On a washing robot's lid, a hose swivel turns on a fixed hollow spindle. This body holds the spindle and leads its water forward.

- Datum: the body's centre on the lid's face. Four M5 cap screws hold it, on a 58 mm circle, at 45 degrees to the fore-and-aft line.
- Spindle: its axis crosses the body's centre line 18 mm above the lid and leans back 4 degrees. Its 24 mm hexagon seats 19 mm up the axis from that crossing. Below the seat come a 3 mm relief with an O-ring, 21 mm outside, and an M20 × 1.5 thread to 17 mm.
- G3/8 ports face forward and back, 18 mm above the lid; the rear one is plugged. The fittings' sealing faces are 22 mm across.
- Water at 10 bar must never reach the lid's screw holes.
- A snagged hose tips the spindle with 68 N m in any direction.
- Outdoors; 300 a year.

Water and tipping both ask for one solid piece, so I turn it from 6061 bar and anodise it. A casting would need a tool and a leak test for pores.

The flange is 72 mm across and 4 mm thick. Tipping about its edge, 68 N m loads the worst screw with about 650 N, which an M5 carries.

The body is 42 mm across. Flats 17.5 mm from the centre are 23 mm wide, just enough for the fittings' 22 mm faces. The neck narrows to 31 mm, round the hexagon's corners.

The seat, its O-ring bore and the thread are cut in one setting on a 4 degree plate, so the hexagon seats square. The thread is 19.5 mm deep, so the spindle stops on its hexagon first. The well goes 23 mm down and meets both ports. Some 8 mm of solid metal stays under it, so no water reaches the lid.

The ports are drilled 15.25 mm before they are tapped. A 15.5 mm drill would leave the core 0.1 mm over the most that a G3/8 thread allows.

The model, in OpenSCAD:

```openscad
/* Swivel body. */

$fn = 96;

CHAMFER = 0.5;  // lead-in of ends and seats
MOUTH = 0.4;    // lead-in of tapped or reamed holes
CLEAR = 5.5;    // M5
SWIVEL_RAKE = 4;
FLANGE_D = 72;
FLANGE_T = 4;
FLANGE_PCD = 58;
BODY_D = 42;
BODY_H = 30;
NECK_D = 31;
NECK_FOOT = 34;
NECK_H = 37;
NECK_TURNED = 39;
PORT_Z = 18;
PORT_FLAT = 17.5;
PORT_D = 16.66;
PORT_CORE = 15.25;  // drill for G3/8, whose core may be 15.395 at most
PORT_TAP = 10;
SPINDLE_THREAD = 20;
SPINDLE_PITCH = 1.5;
BODY_TAP = 19.5;
WELL_DEPTH = 23;
RELIEF_W = 3;
SEAL_SEAT_D = 21;
SEAL_MOUTH = 0.3;
WELL_D = SPINDLE_THREAD - SPINDLE_PITCH;
eps = 0.01;

// A tapped hole going down from z = 0, and the drilled room under it.
module tapped_hole(d, tapped, drill) {
    deep = tapped + 3;
    rotate_extrude()
        polygon([
            [0, eps], [d / 2 + MOUTH, eps], [d / 2 + MOUTH, 0],
            [d / 2, -MOUTH], [d / 2, -tapped],
            [drill / 2, -tapped], [drill / 2, -deep],
            [0, -deep - 0.3 * drill]
        ]);
}

module flange() {
    rotate_extrude()
        polygon([
            [0, 0], [FLANGE_D / 2, 0],
            [FLANGE_D / 2, FLANGE_T - CHAMFER],
            [FLANGE_D / 2 - CHAMFER, FLANGE_T], [0, FLANGE_T]
        ]);
}

module turned_body() {
    rotate_extrude()
        polygon([
            [0, 0], [BODY_D / 2, 0], [BODY_D / 2, BODY_H],
            [NECK_D / 2, NECK_FOOT], [NECK_D / 2, NECK_TURNED],
            [0, NECK_TURNED]
        ]);
}

// In the body: z along the spindle, from the neck's face.
module spindle_seat() {
    translate([0, 0, PORT_Z])
        rotate([0, -SWIVEL_RAKE, 0])
            translate([0, 0, NECK_H - PORT_Z])
                children();
}

module well() {
    seal = SEAL_SEAT_D / 2;
    thread = SPINDLE_THREAD / 2;
    core = WELL_D / 2;
    rotate_extrude()
        polygon([
            [0, eps], [seal + SEAL_MOUTH, eps], [seal + SEAL_MOUTH, 0],
            [seal, -SEAL_MOUTH], [seal, -RELIEF_W],
            [thread, -RELIEF_W], [thread, -BODY_TAP],
            [core, -BODY_TAP], [core, -WELL_DEPTH],
            [0, -WELL_DEPTH - 0.3 * WELL_D]
        ]);
}

difference() {
    union() {
        flange();
        // body between the two port flats
        intersection() {
            turned_body();
            translate([-PORT_FLAT, -BODY_D, 0])
                cube([2 * PORT_FLAT, 2 * BODY_D, NECK_TURNED + 1]);
        }
    }

    spindle_seat() {
        cylinder(d = BODY_D, h = NECK_H);
        well();
    }

    for (side = [-1, 1])
        translate([side * PORT_FLAT, 0, PORT_Z])
            rotate([0, side * 90, 0])
                tapped_hole(PORT_D, PORT_TAP, PORT_CORE);

    for (k = [0:3])
        rotate([0, 0, 45 + 90 * k])
            translate([FLANGE_PCD / 2, 0, -1])
                cylinder(d = CLEAR, h = FLANGE_T + 2);
}
```
